Two ball bearings carry a vehicle's front wheel on a fixed 25 mm spindle. A nut clamps their inner rings; something has to pass that clamping force from one ring to the other.

- The hub's shoulders hold the outer rings 28 mm apart, face to face.
- The inner rings are 25 mm in the bore and 32 mm outside.
- The hub turns round the gap, with a bore of 42 mm.
- The clamping force is 10 kN.
- The balls must not be loaded sideways when the nut is tight.
- The space is closed by sealed bearings, but moisture can condense in it.
- Demand is 200 a year.

A plain steel ring between the inner rings is enough. Its length matters most: if it is shorter than the 28 mm between the hub's shoulders, the nut squeezes the balls sideways. So I saw it 0.3 mm long at each end from S235 tube and grind both faces, which also makes them parallel. The 10 kN shortens it by 0.008 mm, so exactly 28 mm would be too short: once plated, it must measure 0.01 to 0.03 mm more than the distance between the hub's shoulders. The bearings' own play takes up what is left of that.

The diameters have some freedom. A bore of 26 mm slides over the spindle with 0.5 mm all round. An outside of 30 mm stays within the 32 mm inner ring, so the spacer can't touch the seals or the turning hub, which is 6 mm away. The 2 mm wall has 176 mm² of section; 10 kN gives 57 MPa, so mild steel will do. Zinc plating keeps condensation from rusting it.

The model, in OpenSCAD:

```openscad
// Bearing spacer.

$fn = 96;

eps = 0.01;

HUB_Z = [-42, 10];
HUB_BEARING = [25, 47, 12];  // 6005
HUB_STEPS = [HUB_Z[0] + HUB_BEARING[2], HUB_Z[1] - HUB_BEARING[2]];

// A washer, spacer, sleeve or bearing ring on z = 0.
module make_ring(inside, outside, length) {
    difference() {
        cylinder(d = outside, h = length);
        if (inside > 0)
            translate([0, 0, -eps])
                cylinder(d = inside, h = length + 2 * eps);
    }
}

make_ring(26, 30, HUB_STEPS[1] - HUB_STEPS[0]);
```
